In the universal joints of a robot's tool shaft, this pin connects the head of a stem with the ring round it. Its middle is the datum.

- Stem head: 20 wide, with a Ø8 cross bore. An M4 thread runs from the head's tip to the middle of that bore.
- Ring: two flanged plain bushes of Ø8 bore, from 15.4 to 22.9 to each side of the middle. The ring swings ±42° on the pin and must stay centred within 0.2 mm.
- The joint must come apart on site without a press.
- Load: a jammed tool puts 47 Nm through the joint. With the joint fully tilted that is about 1.65 kN at each bush.
- It hangs over food and is wiped wet. 300 a year.

The load bends the pin where it leaves the head. From there to the middle of a bush are 9.15 mm, so 1,650 N give 15 Nm, about 300 MPa on the Ø8 section. The bushes also want a hard, smooth partner. Stainless 420, turned, hardened and then centreless ground, gives both and resists the wet.

It is ground to Ø7.98, so it slides through bushes and head by hand. A groove 4.15 wide and 0.4 deep at the middle takes the point of an M4 set screw from the head's tip. That stops it from sliding or turning in the head, and any burr the screw raises stays below the surface. But a plain groove does not centre the pin. A flat M4 point is only Ø2.5, so the pin can be clamped about 0.4 off the middle and the ring can stand 0.5 off, where 0.2 is allowed. So the groove's floor has a 90° V at the middle, 1.0 wide and 0.5 deep, and the set screw is an M4 x 6 with a cone point, ISO 4027. At fitting, the screw is turned in lightly and the pin is slid until the point catches in the V; then the screw is tightened. The V leaves Ø6.2 at the middle. A jam does not bend the pin there, because it pushes the two bushes opposite ways.

The pin is 46.0 long, 0.1 more than the bushes at each end. An M5 thread in each end takes a flanged screw, which seats on the pin and not on the bush. So the ring stays free, and within 0.1 of the pin's own middle. The V holds that middle on the set screw's axis, so 0.1 of the 0.2 allowed is left for the tolerances of V and thread. The threads are 9.5 deep and end before the section where the bending peaks.

The model, in build123d:

```python
"""Cross pin."""

import functools
import math
from build123d import *

def tan(angle):
    return math.tan(math.radians(angle))


PITCH = {3: 0.5, 4: 0.7, 5: 0.8, 6: 1, 8: 1.25, 12: 1.75}
TAP_DRILL = {3: 2.5, 4: 3.3, 5: 4.2, 6: 5, 8: 6.8, 12: 10.2}
LEAD = 0.3
DRILL_POINT = 140
RING_Y = 21.9
JOINT_BORE = 8
JOINT_WALL = 1
PIN_PLAY, PIN_END_PLAY = 0.02, 0.1  # the pins are ground f7 and slide in by hand; the cross screws seat on their pin's ends, so far off the bushes' flanges
CROSS_SCREW_M = 5
PIN_TAP_DEEP = 9.5
CROSS_GROOVE = (4.15, 0.4)
CROSS_V_DEEP = 0.5  # a 90 degree V in the groove's floor, which centres the pin on the set screw's cone point


def section(points):
    """Half section of a round piece about Z: (radius, z), or (radius, z, arc radius) at the end of an arc."""
    with BuildSketch(Plane.XZ) as sketch:
        with BuildLine():
            for a, b in zip(points, [*points[1:], points[0]]):
                if len(b) == 3:
                    RadiusArc(a[:2], b[:2], -b[2])
                elif math.dist(a[:2], b) > 1e-6:
                    Line(a[:2], b)
        make_face()
    return sketch.sketch


def stepped(steps, bore=0):
    return section([(bore / 2, steps[0][1]), *[(d / 2, z) for d, *ends in steps for z in ends], (bore / 2, steps[-1][2])])


@functools.cache
def hole_shape(*points):
    with BuildPart() as shape:
        revolve(section([(0, 1), (points[0][0], 1), *points]), Axis.Z)
    return shape.part


def drill_end(d, depth, point=DRILL_POINT):
    return (d / 2, -depth), (0, -depth - d / 2 / tan(point / 2))


def tapped(m, depth):
    return hole_shape((m / 2 + LEAD, 0), (m / 2, -LEAD), (m / 2, -depth), (TAP_DRILL[m] / 2, -depth), *drill_end(TAP_DRILL[m], depth + 3 * PITCH[m]))


FLIP = Rot(180, 0, 0)
PIN_R, CROSS_PIN_L = (JOINT_BORE - PIN_PLAY) / 2, 2 * (RING_Y + JOINT_WALL + PIN_END_PLAY)
CROSS_PIN_ENDS = [turn * Pos(0, 0, CROSS_PIN_L / 2) for turn in (Pos(), FLIP)]

with BuildPart() as pin:
    Cylinder(PIN_R, CROSS_PIN_L)
    chamfer(pin.edges().filter_by(GeomType.CIRCLE), LEAD)
    revolve(stepped([(JOINT_BORE + 1, -CROSS_GROOVE[0] / 2, CROSS_GROOVE[0] / 2)], JOINT_BORE - 2 * CROSS_GROOVE[1]), Axis.Z, mode=Mode.SUBTRACT)
    v_r = JOINT_BORE / 2 - CROSS_GROOVE[1] - CROSS_V_DEEP  # at the V's bottom
    revolve(section([(v_r, 0), (v_r + 1, -1), (v_r + 1, 1)]), Axis.Z, mode=Mode.SUBTRACT)
    with Locations(*CROSS_PIN_ENDS):
        add(tapped(CROSS_SCREW_M, PIN_TAP_DEEP), mode=Mode.SUBTRACT)

result = pin.part
```
